- The bearing surface between a steel ball and the metal socket at the end of a robot's rod.
- Ball: 20 mm, ground, on a 10 mm neck that leans up to 40° either way.
- Socket, from the ball's centre plane, where its face lies: bore 23 mm, 4.5 mm deep, then a 90° cone down to a 6 mm hole.
- Springs press the socket onto the ball with 130 N.
- The rod's force acts across the socket's axis: about 0.55 kN in work, 1.5 kN at the drives' peak. The joint must hold that, yet let go in a crash before the rod buckles at 3.7 kN.
- No grease: it runs above post.
- 1,800 a year.

Dry running on a ground ball calls for a slippery plastic that can be cut accurately. Acetal does both, and the cup and its seat are turned in one chucking.

The seat runs from a 6 mm hole at the pole to the ball's equator, with the socket's metal behind nearly all of it. In work 0.55 kN on half the ball's disc, 157 mm², is 3.5 MPa. The outside is 0.08 mm over the bore for a press fit. The cup is cut 0.14 mm over the ball, and pressing in closes that to about 0.05.

The release is in the last millimetre, which stands out of the socket: a straight land of 0.5 mm, then a 30° flare. The ball has to wedge its way over it. I estimate 1.8 to 2.05 kN, between the two limits, and that has to be tried. The low lip also leaves the neck free at 40°.

CAD program (CadQuery, mm):

```python
"""Liner."""

import math
import cadquery as cq

BALL_D = 20
CUP_SEAT_D, CUP_SEAT_DEPTH, CUP_VENT = 23, 4.5, 6
LINER_PRESS, BALL_PLAY, LINER_DEPTH = 0.08, 0.14, 11  # pressing in closes the play to 0.05
CUP_LAND, CUP_LIP, CUP_FLARE = 0.5, 1, 30  # past the ball's equator: the socket stays on in an emergency stop, and a crash wedges it off


def slope(degrees):
    return math.tan(math.radians(degrees))


CUP_APEX = CUP_SEAT_DEPTH + CUP_SEAT_D / 2
LINER_R, LINER_BALL = (CUP_SEAT_D + LINER_PRESS) / 2, (BALL_D + BALL_PLAY) / 2
LINER_POLE, LINER_MOUTH = -math.sqrt(LINER_BALL**2 - CUP_VENT**2 / 4), LINER_BALL + (CUP_LIP - CUP_LAND) * slope(CUP_FLARE)

liner = (
    cq.Workplane("XZ")
    .moveTo(CUP_VENT / 2, LINER_POLE)
    .threePointArc((LINER_BALL * math.sqrt(0.5), -LINER_BALL * math.sqrt(0.5)), (LINER_BALL, 0))
    .lineTo(LINER_BALL, CUP_LAND)
    .lineTo(LINER_MOUTH, CUP_LIP)
    .lineTo(LINER_R, CUP_LIP)
    .lineTo(LINER_R, LINER_R - CUP_APEX)
    .lineTo(CUP_APEX - LINER_DEPTH, -LINER_DEPTH)
    .lineTo(CUP_VENT / 2, -LINER_DEPTH)
    .close()
    .revolve(360, (0, 0, 0), (0, 1, 0))
)

result = liner
```
